Two lids meet on top of a rover's electronics box. A hook on one lid swings over a stud on the other and ties them together.

- Pivot: an M3 screw. The hook rests on a washer 0.8 mm above the lid, under a spring washer of 6 mm diameter that presses with 100 N.
- Stud: 24 mm from the pivot. Its neck is 3 mm across, free from 0.45 to 2.2 mm above the lid, below a head of 5.6 mm.
- It swings flat, by finger, and must stay where it is left while the rover shakes.
- The hook must meet a definite stop when shut.
- Dew and spray, bare hands.
- One per rover, 500 a year.

Everything moves in one plane, so a flat hook will do. I laser-cut it from 1 mm brass, which does not rust and slides well under the spring washer. Tumbling takes off the sharp edges for bare fingers, and a dark lacquer slows tarnish.

At 1 mm thick, on its 0.8 mm washer, it passes the stud's neck with 0.35 mm below and 0.4 above. The slot is an arc about the pivot, 3.7 mm wide, so it swings on with 0.35 mm on either side. Its closed end meets the neck and forms the stop.

Discs of 9 mm surround the 3.2 mm pivot hole and the stud, joined by a slightly bowed arm 2.8 mm wide. A nose continues outside the slot, so that the lids cannot pull apart while the hook is shut.

The part in FreeCAD (millimetres):

```python
"""Hook."""

import math
import FreeCAD as App
import Part
from FreeCAD import Vector

HOOK_REACH = 24
HOOK_T = 1
HOOK_HOLE = 3.2
HOOK_SLOT = 3.7
STUD_D = 3


def slot_arc(arc, height):
    """A round-ended slot along an arc in the XY plane, HOOK_T thick."""
    r = height / 2
    first, last = arc.FirstParameter, arc.LastParameter
    middle = (first + last) / 2

    def point(u, along, across):
        t = arc.tangentAt(u)
        return arc.valueAt(u) + t * along + Vector(-t.y, t.x, 0) * across

    edges = [
        Part.Arc(point(first, 0, -r), point(middle, 0, -r), point(last, 0, -r)).toShape(),
        Part.Arc(point(last, 0, -r), point(last, r, 0), point(last, 0, r)).toShape(),
        Part.Arc(point(last, 0, r), point(middle, 0, r), point(first, 0, r)).toShape(),
        Part.Arc(point(first, 0, r), point(first, -r, 0), point(first, 0, -r)).toShape(),
    ]
    return Part.Face(Part.Wire(edges)).extrude(Vector(0, 0, HOOK_T))


origin = Vector(0, 0, 0)
up = Vector(0, 0, 1)

hook = Part.makeCylinder(4.5, HOOK_T)
shank = Part.Arc(origin, Vector(HOOK_REACH / 2, 0.6, 0), Vector(HOOK_REACH - 1, 3, 0)).toShape()
nose = Part.makeCircle(HOOK_REACH + 3.1, origin, up, -15, -2)
hook = hook.multiFuse([
    slot_arc(shank, 2.8),
    Part.makeCylinder(4.5, HOOK_T, Vector(HOOK_REACH, 0, 0)),
    slot_arc(nose, 2.7),  # nose
])

swing = Part.makeCircle(HOOK_REACH, origin, up, -20, -math.degrees((HOOK_SLOT - STUD_D) / 2 / HOOK_REACH))
hook = hook.cut(slot_arc(swing, HOOK_SLOT))  # swings on to the catch's stud
hook = hook.cut(Part.makeCylinder(HOOK_HOLE / 2, HOOK_T))

result = hook.removeSplitter()
Part.show(result)
```
